One spindle per robot, five a year, carries a turning camera tube above a fixed plate. Height 0 is the plate's top. Two bearings with a 15 mm bore and 17.9 mm inner rings lie at −5 to 0 and −43 to −38. Between them a 15 mm bore pulley fills −33.5 to −9.5, with an M4 set screw at −16. The tube's plastic base has a recess 44.1 across, ending at height 8, with three M4 threads on a 15.5 mm radius; the base's lower face is at 7. The spindle must not lift out. A snagged line may pull 20 N sideways 329 mm above the plate, and the belt pulls up to 127 N. Salt spray reaches all of it.

Everything lies on one axis, so I turn the part from 316 stainless in one piece, 54.5 long, then mill a flat and drill the flange. The journal is 14.98, an easy slip through both bearings and the pulley. The snag bends it most at the upper bearing: 20 × 0.33 = 6.6 N m, or 20 MPa, so the bearings set the diameter, not strength. A shoulder of 17.8 rests on the upper inner ring without touching the outer one. Above it a flange, 44 across and 4 thick, centres the tube's base. Its three screws are countersunk from below, because only 4 mm remain over the plate. A circlip groove under the lower bearing stops the spindle lifting out. The flat, 8 long, lets the set screw drive the pulley and keeps its burr off the sliding fit.

The model, in build123d:

```python
"""Spindle, upright. The plate's top, height 0 in the brief, lies at z = 181 here."""

import math
from build123d import *

CLEAR = {3: 3.4, 4: 4.5, 5: 5.5, 6: 6.6}  # clearance holes
LEAD_IN = 0.5
FLAT_L = 8  # flats for set screws
PLATE_TOP = 181
BEARING, INNER_RING = (15, 24, 5), 17.9  # 6802
HOLDER_TOP = 145
LOWER_BEARING_Z = HOLDER_TOP - 2 - BEARING[2]
PULLEY_SCREW_Z = 165
SPINDLE_D, SPINDLE_FLAT, CIRCLIP_GROOVE = BEARING[0] - 0.02, 6.8, 14.3
SPINDLE_FLANGE, SPINDLE_TOP, SPINDLE_END, SPINDLE_SCREW_R = 44, 189, 134.5, 15.5
UP = (Align.CENTER, Align.CENTER, Align.MIN)
CENTRE = [(0, 0)]


def polar(r, angle, about=(0, 0)):
    return about[0] + r * math.cos(math.radians(angle)), about[1] + r * math.sin(math.radians(angle))


def rod(d, z0, z1, at=CENTRE, mode=Mode.ADD):
    with Locations(*[(x, y, min(z0, z1)) for x, y in at]):
        Cylinder(d / 2, abs(z1 - z0), align=UP, mode=mode)


def bore(d, z0, z1, at=CENTRE):
    rod(d, z0, z1, at, Mode.SUBTRACT)


def block(x0, x1, y0, y1, z0, z1, mode=Mode.ADD):
    with Locations((x0, y0, z0)):
        Box(x1 - x0, y1 - y0, z1 - z0, align=Align.MIN, mode=mode)


def countersink(d, z, at, way=1):
    """For an ISO 10642 head that is flush with the face at z, which looks along way."""
    with Locations(*[Plane((x, y, z), z_dir=(0, 0, -way)) for x, y in at]):
        Cone(1.12 * d, d / 2, 0.62 * d, align=UP, mode=Mode.SUBTRACT)


def outline(points, plane=Plane.XY):
    """A sketch through corners; a third number rounds that corner."""
    with BuildSketch() as sketch:
        with BuildLine():
            Polyline(*[p[:2] for p in points], close=True)
        make_face()
        for x, y, radius in [p for p in points if len(p) == 3]:
            fillet(sketch.vertices().sort_by_distance((x, y, 0))[0], radius)
    face = sketch.face()
    return plane * (face if face.normal_at().Z > 0 else -face)


def spin(points, mode=Mode.ADD):
    """Revolves (radius, height) corners about z."""
    revolve(outline(points, Plane.XZ), Axis.Z, mode=mode)


SPINDLE_SCREWS = [polar(SPINDLE_SCREW_R, a) for a in (0, 120, 240)]
PAN_SLEEVE_D = INNER_RING - 0.1
CIRCLIP_Z = LOWER_BEARING_Z - 1.3
SPINDLE_PROFILE = [(0, SPINDLE_END), (SPINDLE_D / 2 - LEAD_IN, SPINDLE_END), (SPINDLE_D / 2, SPINDLE_END + LEAD_IN), (SPINDLE_D / 2, PLATE_TOP), (PAN_SLEEVE_D / 2, PLATE_TOP),
                   (PAN_SLEEVE_D / 2, SPINDLE_TOP - 4), (SPINDLE_FLANGE / 2, SPINDLE_TOP - 4), (SPINDLE_FLANGE / 2, SPINDLE_TOP), (0, SPINDLE_TOP)]

with BuildPart() as part:
    spin(SPINDLE_PROFILE)
    spin([(CIRCLIP_GROOVE / 2, CIRCLIP_Z), (9, CIRCLIP_Z), (9, CIRCLIP_Z + 1.1), (CIRCLIP_GROOVE / 2, CIRCLIP_Z + 1.1)], Mode.SUBTRACT)  # DIN 471 groove
    block(SPINDLE_FLAT, 9, -6, 6, PULLEY_SCREW_Z - FLAT_L / 2, PULLEY_SCREW_Z + FLAT_L / 2, Mode.SUBTRACT)
    bore(CLEAR[4], SPINDLE_TOP - 4, SPINDLE_TOP, SPINDLE_SCREWS)
    countersink(4, SPINDLE_TOP - 4, SPINDLE_SCREWS, -1)

result = part.part
```
